Job: the tyre of a toy car's left wheel, 200,000 a year. It must grip smooth floors, cushion falls of 0.75 m and stand claws.

Distances run outward from the car's middle, along the axle, which lies 18.75 above the floor. The car's side is at 20. The hub has a brim 27.5 across from 21.3 to 22.6. From there six dogs, between radii 10.7 and 12, reach out to 27.4, with gaps of 2 between them. A cap closes the wheel: its sleeve is 9.6 across, and its disc, 14 across, seats at 32.1 and ends at 33.5.

The wheel drives with 4 mN·m and may be pressed down with 20 N. The brand wants a patterned tread, handed for this side.

Grip and falls ask for a soft rubber, and silicone is one. Claws ask for a rubber that doesn't tear, and there common silicone is weak, with a tear strength of some 10 to 20 kN/m. So the tyre is compression moulded in a high-tear silicone of about 50 Shore A, with at least 30 kN/m. A sharp claw can still nick it.

It is 37.5 across at its crest, 24.3 out, and domes down towards the cap. The inner edge starts at 21, 1 clear of the car's side. Between the hub's brim and the crest lie 5 mm of rubber to take a blow.

Six pockets go over the dogs, and the 2 mm webs between them carry the drive: 4 mN·m at a radius of 11.35 is only 0.06 N a web. The pockets reach in to radius 7, although the dogs end at 10.7; the air saves mass. The cap's disc sits in a recess and traps the tyre against the brim.

The 24 flutes are up to 0.6 deep and swept for the left side. They fade out at the crest, so the line on which the car rolls is smooth.

The model, in build123d:

```python
"""Left tyre."""

import functools
from build123d import *

SIDE_Y = 20
WHEEL_R, WHEEL_OUT, FLUTES, DISC_D = 18.75, 33.5, 24, 14
TYRE_ROWS = [(21, 16.4, 0, 34), (21.5, 17.25, 0, 33), (22.5, 18.2, 0, 32), (24.3, WHEEL_R, 0, 30), (26.2, 18.3, 0.4, 22), (27.9, 17.15, 0.55, 14),
             (29.6, 15.25, 0.6, 7), (31, 12.9, 0.55, 2), (32.2, 10.1, 0.15, 0), (33.1, 7.3, 0, 0)]
BRIM_D = 27.5
BRIM_OUT = 22.6
SKIRT_D = 9.6
DISC_IN = 32.1
DOGS, DOG_R, DOG_END, DOG_GAP = 6, 12, 27.4, 2


def flat(z):
    return Plane.XY.offset(z)


def rod(x, y, z0, z1, d):
    return Solid.make_cylinder(d / 2, abs(z1 - z0), Plane((x, y, min(z0, z1))))


def dog_sectors(inner_r, z):
    with BuildSketch(flat(z)) as sectors:
        Circle(DOG_R)
        Circle(inner_r, mode=Mode.SUBTRACT)
        with PolarLocations(DOG_R - 3, DOGS):
            Rectangle(8, DOG_GAP, mode=Mode.SUBTRACT)
    return sectors.sketch


@functools.cache
def tyre_skin():
    rings = []
    for z, r, depth, sweep in TYRE_ROWS:
        points = [Vector(r - depth * (0, 0.35, 1, 0.35)[k % 4], 0, z).rotate(Axis.Z, k * 90 / FLUTES - sweep) for k in range(4 * FLUTES)]
        rings.append(Wire([Edge.make_spline(points, periodic=True, parameters=list(range(4 * FLUTES + 1)))]))
    return Solid.make_loft(rings)


def tyre_hollow():
    with BuildPart() as hollow:
        add(rod(0, 0, SIDE_Y, BRIM_OUT, BRIM_D))
        add(rod(0, 0, SIDE_Y, DISC_IN, SKIRT_D))
        extrude(dog_sectors(SKIRT_D / 2 + 2.2, BRIM_OUT), DOG_END + 0.4 - BRIM_OUT)
    return hollow.part


def make_right_tyre():
    with BuildPart() as tyre:
        add(tyre_skin())
        add(tyre_hollow(), mode=Mode.SUBTRACT)
        add(rod(0, 0, DISC_IN, WHEEL_OUT, DISC_D), mode=Mode.SUBTRACT)
    return tyre.part


result = mirror(make_right_tyre(), Plane.XZ)
```
